End play in the worm shaft of a rotary table is set to 0.01 mm by this part, which then has to stay put under 520 N of thrust and also carry the graduated dial. From the face of the 16 mm thrust washer that it presses on, the shaft's M10 × 1 thread runs from 1.5 to 13.5 mm, a 17 mm recess surrounds it up to 3 mm, and the handwheel starts at 15 mm. The dial has a 24 mm bore, reaches from 3.2 to 14.9 mm, and is turned to zero by hand, then held by a small brass-tipped screw at 9.5 mm that may land at any angle; oil is present, and 1,000 are needed yearly.

With a 1 mm pitch, 0.01 mm of play is 3.6° of turn, which a hand can set. The nut must then hold at whatever angle that gives, so an M3 hole through its side takes a brass-tipped pinch screw, which does not bruise the shaft's thread.

A 16 mm neck, 3.5 mm long, reaches through the recess to the washer. Beyond it the body widens to 23.96 mm, so the dial turns on it with 0.04 mm of play. The body ends at 14.5 mm, clear of the handwheel.

The pinch hole is centred at 6.5 mm and ends at 8. The dial's screw, at 9.5 mm, therefore always meets a whole band of metal. The dial covers the pinch screw, so handwheel and dial have to come off before the play is reset.

The part is round throughout and is turned from free-cutting steel, threaded and cross-drilled.

The model, in FreeCAD:

```python
"""End nut. Takes up the worm's end play, and is the seat that the dial turns on.

z runs along the shaft from the middle of the worm, so the thrust washer's face is at z = 62.5.
"""

import FreeCAD as App
import Part
from FreeCAD import Vector

PLAY = 0.04
EDGE = 0.5  # broken edges
SHAFT_D = 10
SHIM_D = 16
NUT_D, NUT_AT, NUT_SHOULDER, NUT_END = 24, 62.5, 66, 77
NUT_PINCH_AT = 69


def turned(profile):
    """A body of revolution from its (radius, z) outline."""
    points = [Vector(r, 0, z) for r, z in profile]
    section = Part.Face(Part.makePolygon(points + points[:1]))
    return section.revolve(Vector(0, 0, 0), Vector(0, 0, 1), 360)


def rod(d, z0, z1, edge0=EDGE, edge1=EDGE):
    """The outline of one chamfered diameter, from z0 to z1."""
    points = [(d / 2 - edge0, z0), (d / 2, z0 + edge0), (d / 2, z1 - edge1), (d / 2 - edge1, z1)]
    return list(dict.fromkeys(points))


NUT_PROFILE = [*rod(SHIM_D, NUT_AT, NUT_SHOULDER, EDGE, 0), *rod(NUT_D - PLAY, NUT_SHOULDER, NUT_END)]

nut = turned([(SHAFT_D / 2, NUT_AT), *NUT_PROFILE, (SHAFT_D / 2, NUT_END)])
pinch = Part.makeCylinder(3 / 2, NUT_D / 2, Vector(0, 0, NUT_PINCH_AT), Vector(0, 1, 0))
nut = nut.cut(pinch)

result = nut
Part.show(result)
```
